- Passes a fingertip's push through a display window to a small switch behind it.
- Datum: the window's back face, z = 0, with z pointing to the user.
- Window: 2.5 thick, with a 3.7 mm hole. Round the hole the front is dished 0.9 deep and 5.9 wide.
- Switch: a 3.5 mm plunger whose tip rests at z = −1.3. It needs 1.6 N, travels 0.25 and must not take a hard push.
- Four of these stand side by side, 6.5 apart.
- The piece must not fall out toward the user, and must not press the switch at rest.
- Inside a cabinet, dry, flame-retardant.
- 400,000 a year.

Two things can go wrong: the button rests on its switch, or a thumb crushes it. The lengths settle both.

A collar 1.05 thick lies behind the window, which leaves 0.25 free before the plunger. With the switch's 0.25 the stroke is 0.5. The stem is 3.0 long, so it stands 0.5 proud of the 2.5 mm window and ends flush with it. From there the window takes the finger's force.

The stem is 3.4 across in the 3.7 hole, so it slides freely. The collar is 5.9 across: too large for the hole, so the button stays captive, and still 0.6 from its neighbour at 6.5 pitch. The stem's end is rounded to 0.5 for the fingertip.

It is moulded in PC-ABS V0, parted at the collar's face, so no parting line runs along the sliding stem.

CAD program (build123d, mm):

```python
"""Button. Its collar lies on z = 0 against the window's back; the stem points to +z. At the end of its stroke it is flush, and the window takes the finger."""

from build123d import *

WALL = 2.6
WINDOW_Y = 1.2
WINDOW_FLANGE_T = 1.1
BUTTON_D = 3.4
BUTTON_COLLAR = 5.9
BUTTON_COLLAR_T = 1.05
SWITCH_TRAVEL = 0.25
BUTTON_PLAY = 0.25  # free travel before it meets its switch
BUTTON_STROKE = BUTTON_PLAY + SWITCH_TRAVEL
UP = (Align.CENTER, Align.CENTER, Align.MIN)
DOWN = (Align.CENTER, Align.CENTER, Align.MAX)

with BuildPart() as button:
    Cylinder(BUTTON_D / 2, WALL + WINDOW_FLANGE_T - WINDOW_Y + BUTTON_STROKE, align=UP)
    fillet(button.edges().filter_by(GeomType.CIRCLE).sort_by(Axis.Z)[-1], 0.5)
    Cylinder(BUTTON_COLLAR / 2, BUTTON_COLLAR_T, align=DOWN)

result = button.part
```
